This rotor does the pumping in a magnetically levitated vacuum pump: 1,600 L/s of nitrogen against 200 Pa. Heights are from the top of the steel shaft's head, Ø74, which has a Ø32 H6 socket 15 mm deep and eight blind M6 holes on Ø59.

Seven fixed stators reach inward from Ø314. Their bores are Ø136, Ø172 and five times Ø212. They fill +12.5 to -1.5, -18.5 to -30.5, then 6 mm each down from -44.5, -62.5, -77.5, -92.5 and -107.5. A grooved ring, bore Ø232, spans -126 to -202. Inside stands a Ø130 column, tapered above -44 to Ø108 at -22; its screw heads reach -13.8 at Ø100. A screen hangs at +48.

The rotor turns clockwise from above at 22,020 rpm, reaches 110 °C in corrosive gas and cools mainly by radiation. It may drop 0.15 mm sideways. We need 400 a year.

Pumping speed comes from fast blades. At Ø310 the tips move at 0.155 x 2,306 = 357 m/s and clear the Ø314 bore by 2 mm. Eight rows fit around the seven stators with 1.5 mm between them. They go from 18 mm high and 45° at the root to 6 mm and 20°, as the gas gets denser.

The column stands inside, so the body is a bell. Its Ø230 skirt runs 1 mm inside the grooved ring and drags the gas on. The skirt sees 2,810 x 265² = 197 MPa. The drum sees more: at its bore 154 MPa from its own mass and 75 from the blades, 229 together. That calls for 7075-T6, with a yield near 420.

A forged billet is roughed to a cup before heat treatment, so the quench reaches its core. It is then turned and milled on five axes. In the 40-blade rows the gap at the hub is 16.3 x sin 20° - 1.5 = 4.1 mm, enough for a 4 mm cutter.

A Ø32.03 pilot sits inside the steel socket, where heat tightens it. Black nickel helps the rotor radiate.

The part in CadQuery (millimetres):

```python
"""Rotor."""

from math import radians, sin, tan
import cadquery as cq

JOINT_Z = 228
ROWS = [(18, 18, 66, 45, 30, 3), (14, 26, 84, 40, 27, 2.5), (11, 32, 104, 35, 25, 2), (9, 36, 104, 28, 22, 2)] + 4 * [(6, 40, 104, 20, 20, 1.5)]
STATORS = [(14, 13, 35, 68, 4), (12, 14, 30, 86, 4)]
ROTOR_TOP, TIP_R, ROW_GAP = 396, 155, 1.5
SHEET_STAGES = 5
SHEET_H = 6
SKIRT_R = 115
DRAG_UNDER = -66
SEAT_Z = 364
WEB_T = 20
BOLT_CIRCLE = 59
ROTOR_BOLTS = 8
PILOT_R = 16
PILOT_H = 12
PILOT_FIT = 0.015
STATOR_HEIGHTS = [s[0] for s in STATORS] + SHEET_STAGES * [SHEET_H]
ROW_TOPS = [ROTOR_TOP - sum(r[0] + s + 2 * ROW_GAP for r, s in zip(ROWS[:k], STATOR_HEIGHTS)) for k in range(len(ROWS))]


def turned(*points):
    """Revolves an outline of (radius, z) or (radius, z, fillet) about z."""
    body = cq.Workplane("XZ").polyline([p[:2] for p in points]).close().revolve(360, (0, 0), (0, 1))
    for r, z, radius in (p for p in points if len(p) == 3):
        body = body.edges("%CIRCLE").filter(
            lambda e: abs(e.radius() - r) < 1e-3 and abs(e.Center().z - z) < 1e-3
        ).fillet(radius)
    return body


def blade(height, root, tip):
    """One blade along x between two sections (radius, angle, thickness); a positive angle rises toward +y."""
    def section(angle, thickness):
        lean, half = height / 2 / tan(radians(angle)), thickness / 2 / abs(sin(radians(angle)))
        return [(-lean - half, 0), (half - lean, 0), (lean + half, height), (lean - half, height)]

    return (
        cq.Workplane("YZ", origin=(root[0], 0, 0))
        .polyline(section(*root[1:])).close()
        .workplane(offset=tip[0] - root[0])
        .polyline(section(*tip[1:])).close()
        .loft(ruled=True)
    )


def rotor_bell():
    """Pilot, hub, drum and skirt; z = 0 on the shaft's head, which is shrunk over the pilot"""
    top, flare, hem = ROTOR_TOP - SEAT_Z, ROW_TOPS[-1] - 9 - SEAT_Z, JOINT_Z + DRAG_UNDER - SEAT_Z
    steps = [(row[2], z - SEAT_Z) for above, below, z in zip(ROWS, ROWS[1:3], ROW_TOPS[1:]) for row in (above, below)]
    return turned(
        (PILOT_R + PILOT_FIT, 0, 1), (PILOT_R + PILOT_FIT, 1.5 - PILOT_H), (PILOT_R - 0.5, -PILOT_H), (0, -PILOT_H),
        (0, WEB_T), (40, WEB_T, 3), (40, top), (ROWS[0][2], top), *steps, (ROWS[-1][2], flare), (SKIRT_R, flare - 6),
        (SKIRT_R, hem), (SKIRT_R - 7, hem), (SKIRT_R - 7, flare - 14, 6), (88, flare - 2, 6), (88, -64), (72, -40), (60, -20), (40, 0))


blades = []
for (height, count, hub, root, tip, thickness), top in zip(ROWS, ROW_TOPS):
    one = blade(height, (hub - 2, -root, thickness), (TIP_R + 1, -tip, 1.5)).intersect(
        cq.Workplane("XY").circle(TIP_R).extrude(height)
    )
    blades += [
        one.val().moved(cq.Location(cq.Vector(0, 0, top - height - SEAT_Z), cq.Vector(0, 0, 1), k * 360 / count))
        for k in range(count)
    ]

bolt_holes = (
    cq.Workplane("XY")
    .polarArray(BOLT_CIRCLE / 2, 0, 360, ROTOR_BOLTS)
    .circle(6.6 / 2)
    .extrude(WEB_T)
)

result = rotor_bell().cut(bolt_holes).union(cq.Workplane("XY").newObject(blades))
```
